- Joins a moulded plastic fan wheel to the rotor of its motor. 20,000 a year.
- Rotor: face 92 mm across with its edge rounded by 6 mm, a centring boss of 20 mm standing 1.2 mm high, and four M4 threads on a 58 mm circle.
- Wheel: moulded round this piece afterwards. Its ring is 110 mm across outside, and plastic may cover everything beyond a radius of 46.5 mm. On the front, away from the rotor, plastic also covers the middle out to a radius of 14 mm, and four spokes 10 mm wide run from there to the ring, midway between the screws.
- Torque is about 0.12 N·m at 2,550 rpm.
- Some cooling air must pass through to the rotor's side.
- The screws must stay tight when the motor is warm.

Plastic under a screw head creeps when warm, so the screws should clamp metal. A flat disc of galvanised steel, 1.5 mm thick, is pierced and blanked in one stroke.

It is 106 mm across, which leaves at least 1.5 mm of plastic outside its rim. The 20 mm bore centres it on the rotor's boss, and the boss stays below the disc's front. Four 4.5 mm holes take the screws.

Fourteen 3 mm holes on a radius of 49.2 mm let the plastic flow through and lock. Each carries 0.12 / 0.0492 / 14 = 0.17 N, so strength is no issue.

Four 9 mm vents are centred on a radius of 40 mm, just where the rotor's edge starts to round off. Air can pass there although the disc lies flat on the rotor.

The model, in OpenSCAD:

```openscad
// Impeller hub. The steel disc that the screws clamp to the rotor. The impeller is moulded through its rim; its vents cool the rotor

$fn = 96;

M4_CLEAR = 4.5;
SEAT_BORE = 20;
DISC_R = 53;
DISC_T = 1.5;
KEY_R = 49.2;
KEY_D = 3;
VENT_R = 40;
VENT_D = 9;
BLADES = 7;
MOTOR_PCD = 58;
// [radius, count, diameter]
DISC_HOLES = [
    [MOTOR_PCD / 2, 4, M4_CLEAR],
    [VENT_R, 4, VENT_D],
    [KEY_R, 2 * BLADES, KEY_D]
];

module polar(radius, count) {
    for (i = [0 : count - 1])
        rotate(i * 360 / count)
            translate([radius, 0])
                children();
}

module hub() {
    translate([0, 0, -DISC_T])
        linear_extrude(DISC_T)
            difference() {
                circle(DISC_R, $fn = 256);
                circle(d = SEAT_BORE);
                for (h = DISC_HOLES)
                    polar(h[0], h[1])
                        circle(d = h[2]);
            }
}

hub();
```
